- A gate at each end of a patch-cord trough. Closed, it keeps cords in; open, it lets them be laid in from the front and the outermost cassette be drawn out.
- Operated by hand without tools; stays where it is put.
- Datum: the pivot, an M4 pan-head screw (head 8 mm) through the trough's 2.5 mm wall and a 1.5 mm steel bar. A wave washer and lock nut behind give friction.
- A 4.4 mm wide slot in the wall, 7 mm from the pivot, allows a peg to swing 18 degrees.
- Trough exit: a rounded crest, 27 mm outboard of the pivot and 15 mm below it near the front. The trough ends 94 mm forward.
- Cassette flange: 6.5 mm above the pivot.
- Load: cords and a finger's push.
- Flame class V-0.
- Number a year: 8,000.

The gate works by turning. A post 88 mm long carries a cap 64 mm long across its front end. Slanted 18 degrees, the cap's outer end comes down to about 1 mm above the exit's crest. Level, it leaves about 10 mm for cords. Its middle is 12 mm high, so when level it reaches 6 mm above the pivot and passes 0.5 mm under the cassette's flange, which is at 6.5 mm. A 14 mm middle would stand 0.5 mm in the flange's way, and the outermost cassette couldn't be drawn straight out. The post has to stay as low. It is 11.2 mm high at the foot, with upper and lower walls of 1.4 mm, and its draft of 0.25 degrees on every side, inside and out, widens it to 12 mm at the cap. A 12 mm post with 0.5 degrees would widen to 13.5 mm and reach 6.8 mm above the pivot, 0.3 mm too high. The thinner walls keep the channel 8.4 mm high at the screw head.

The part is moulded in PC-ABS, in a grade rated V-0 at 1.4 mm or less: the rating holds only down to the thickness tested, and many grades have it only from 1.5 mm. The post is a channel, 15 x 11.2 mm at the foot and open along one side, with a 1.8 mm back between its 1.4 mm walls. That keeps the walls nearly even and lets a core form it. With so little draft, core and cavity are polished along the draw. The channel runs out through the cap, so a screwdriver reaches the pivot from the front. The 8 mm screw head seats in it on a 4 mm thick foot.

The 4 mm peg, 7 mm from the pivot, meets the ends of the wall's slot and so sets both positions. It is 2.3 mm long and stays clear of the steel bar while it swings.

The part in FreeCAD (millimetres):

```python
"""Retainer. A channel that turns on the screw in its foot: slanted it keeps the cords in, level it lets cords and cassettes pass."""

import math

import FreeCAD as App
import Part
from FreeCAD import Vector

WALL = 2.5
DRAFT = 0.5  # between opposite sides of the post, which must stay under the cassette's flange
M4_CLEAR = 4.5
PEG_D = 4
PEG_H = 2.3
RETAINER_L = 88
RETAINER_POST = (15, 11.2)
RETAINER_CAP = (64, 12, 9)  # level, its middle passes 0.5 under the cassette's flange
RETAINER_OFF, RETAINER_PEG, RETAINER_WALL, RETAINER_SEAT = 1.8, 7, 1.8, 4
RETAINER_SIDE = 1.4  # the upper and lower walls, thinner to leave room for the screw head


def rectangle(w, h, x, z):
    corners = [(-w, -h), (w, -h), (w, h), (-w, h), (-w, -h)]
    return Part.makePolygon([Vector(x + cx / 2, cy / 2, z) for cx, cy in corners])


def rounded_rectangle(w, h, r, x, z):
    signs = [(1, 1), (-1, 1), (-1, -1), (1, -1)]
    arcs = [
        Part.makeCircle(
            r,
            Vector(x + sx * (w / 2 - r), sy * (h / 2 - r), z),
            Vector(0, 0, 1),
            90 * i,
            90 * (i + 1),
        )
        for i, (sx, sy) in enumerate(signs)
    ]
    edges = []
    for i, arc in enumerate(arcs):
        start = arcs[i - 1].Vertexes[-1].Point
        edges += [Part.makeLine(start, arc.Vertexes[0].Point), arc]
    return Part.Wire(edges)


(wide, high), (length, middle, end) = RETAINER_POST, RETAINER_CAP
spread = 2 * RETAINER_L * math.tan(math.radians(DRAFT / 2))

# The corner radius grows with the draft
foot = rounded_rectangle(wide, high, 1, RETAINER_OFF, 0)
head = rounded_rectangle(
    wide + spread, high + spread, 1 + spread / 2, RETAINER_OFF, RETAINER_L
)
post = Part.makeLoft([foot, head], True, True)

# The cap's slanted sides run from the corners of its middle, tangent to its round ends
corner_x, corner_y = (wide + 2) / 2, middle / 2
end_x, end_r = (length - end) / 2, end / 2
dx = corner_x - end_x
angle = math.atan2(corner_y, dx) - math.acos(end_r / math.hypot(dx, corner_y))
tangent_x = end_x + end_r * math.cos(angle)
tangent_y = end_r * math.sin(angle)

upper = [
    Vector(-tangent_x, tangent_y, 0),
    Vector(-corner_x, corner_y, 0),
    Vector(corner_x, corner_y, 0),
    Vector(tangent_x, tangent_y, 0),
]
lower = [
    Vector(tangent_x, -tangent_y, 0),
    Vector(corner_x, -corner_y, 0),
    Vector(-corner_x, -corner_y, 0),
    Vector(-tangent_x, -tangent_y, 0),
]
right_end = Part.Arc(upper[-1], Vector(length / 2, 0, 0), lower[0]).toShape()
left_end = Part.Arc(lower[-1], Vector(-length / 2, 0, 0), upper[0]).toShape()
outline = Part.Wire(
    Part.makePolygon(upper).Edges
    + [right_end]
    + Part.makePolygon(lower).Edges
    + [left_end]
)
cap = Part.Face(outline).extrude(Vector(0, 0, -WALL))
cap.translate(Vector(RETAINER_OFF, 0, RETAINER_L))

hollow_w, hollow_h = wide, high - 2 * RETAINER_SIDE
hollow_x = RETAINER_OFF - RETAINER_WALL
hollow = Part.makeLoft(
    [
        rectangle(hollow_w, hollow_h, hollow_x, RETAINER_SEAT),
        rectangle(
            hollow_w + spread, hollow_h + spread, hollow_x, RETAINER_SEAT + RETAINER_L
        ),
    ],
    True,
    True,
)

screw_hole = Part.makeCylinder(M4_CLEAR / 2, RETAINER_L)
peg = Part.makeCylinder(PEG_D / 2, PEG_H, Vector(RETAINER_PEG, 0, -PEG_H))

retainer = (
    cap.fuse(post)
    .removeSplitter()
    .cut(hollow.common(post))
    .cut(screw_hole)
    .fuse(peg)
    .removeSplitter()
)

result = retainer
Part.show(result)
```
